Each of a robot's six axes has a sprung pin that a probe pushes into a notch to find zero, and this cartridge houses pin and spring. It screws into an M12 x 1 thread in a casting or cover, which reaches at least 14 below a seat that may be only 23 across, and on the wrist's cover ends at a chamfer, 8.7 to one side of the thread's axis. On two axes the seat is a 6 mm plate with a 12.5 hole, so the thread starts 6 below it. From the seat, the cartridge's upper end must offer M12 x 1 up to a height of 18, for a protective cap or the probe. The pin is 4 in diameter with 7 mm clips at heights of 12 and −12, and the spring, 6.2 outside, fills the 18 below the upper clip; splashes reach the outside, and 9,000 are needed a year.

Nine thousand small round parts a year call for bar turning, so the material is free-cutting steel, zinc-plated against splashes.

The spring sets the inside. A 7.5 bore passes the upper clip and ends at −6, where the spring rests on a floor. Below that, a 4.2 bore lets the pin through. The stud ends at −12, and the lower clip stops the pin there. Where a plate lies under the collar, 12 − 6 − 1 = 5 of the stud's thread still engages, which is enough to hold a light spring.

A collar 20 in diameter and 8 high lies between the two threads and fits a seat 23 across. On the wrist's cover it overhangs the chamfer by 10 − 8.7 = 1.3, but still bears over a width of 8.7 − 6 = 2.7 there. Its 17 mm spanner flats start 2 above the seat, which leaves a full ring to bear on it. Reliefs 2 long let the collar and the cap seat fully. They are the weakest places, with a wall of (10.4 − 7.5) / 2 = 1.45, which is ample for a part that only holds a light spring.

CAD program (OpenSCAD, mm):

```openscad
// Gauge cartridge.

$fn = 96;
eps = 0.01;

GAUGE_THREAD = 12;
GAUGE_STUD = 12;
THREAD_ROOT = 10.4;
THREAD_RELIEF = 2;
GAUGE_COLLAR = 8;
GAUGE_TOP = 18;
SPRING_SEATS = [-6, 12];
STUD_END = [
    [GAUGE_THREAD, -GAUGE_STUD, 1],
    [GAUGE_THREAD, -THREAD_RELIEF],
    [THREAD_ROOT, -THREAD_RELIEF],
    [THREAD_ROOT, 0]
];
GAUGE_CARTRIDGE = [
    [4.2, -GAUGE_STUD],
    each STUD_END,
    [20, 0],
    [20, GAUGE_COLLAR, 1],
    [THREAD_ROOT, GAUGE_COLLAR],
    [THREAD_ROOT, GAUGE_COLLAR + THREAD_RELIEF],
    [GAUGE_THREAD, GAUGE_COLLAR + THREAD_RELIEF],
    [GAUGE_THREAD, GAUGE_TOP, 1],
    [7.5, GAUGE_TOP],
    [7.5, SPRING_SEATS[0]],
    [4.2, SPRING_SEATS[0]]
];

function unit(v) = v / norm(v);

// [radius, z] of a turned profile whose corners are [diameter, z] or [diameter, z, chamfer].
function chamfered(profile) =
    let (n = len(profile), corners = [for (p = profile) [p[0] / 2, p[1]]])
    [for (k = [0 : n - 1])
        each len(profile[k]) > 2
            ? [for (other = [corners[(k + n - 1) % n], corners[(k + 1) % n]])
                corners[k] + unit(other - corners[k]) * profile[k][2]]
            : [corners[k]]];

// Revolves a profile about the z axis.
module turn(profile) {
    rotate_extrude()
        polygon(chamfered(profile));
}

GAUGE_FLATS = [17, 2, GAUGE_COLLAR];

module spanner_flats(across, z0, z1) {
    for (angle = [0, 180])
        rotate(angle)
            translate([across / 2, -across, z0])
                cube([across / 2, 2 * across, z1 - z0 + eps]);
}

module gauge_cartridge() {
    difference() {
        turn(GAUGE_CARTRIDGE);
        spanner_flats(GAUGE_FLATS[0], GAUGE_FLATS[1], GAUGE_FLATS[2]);
    }
}

gauge_cartridge();
```
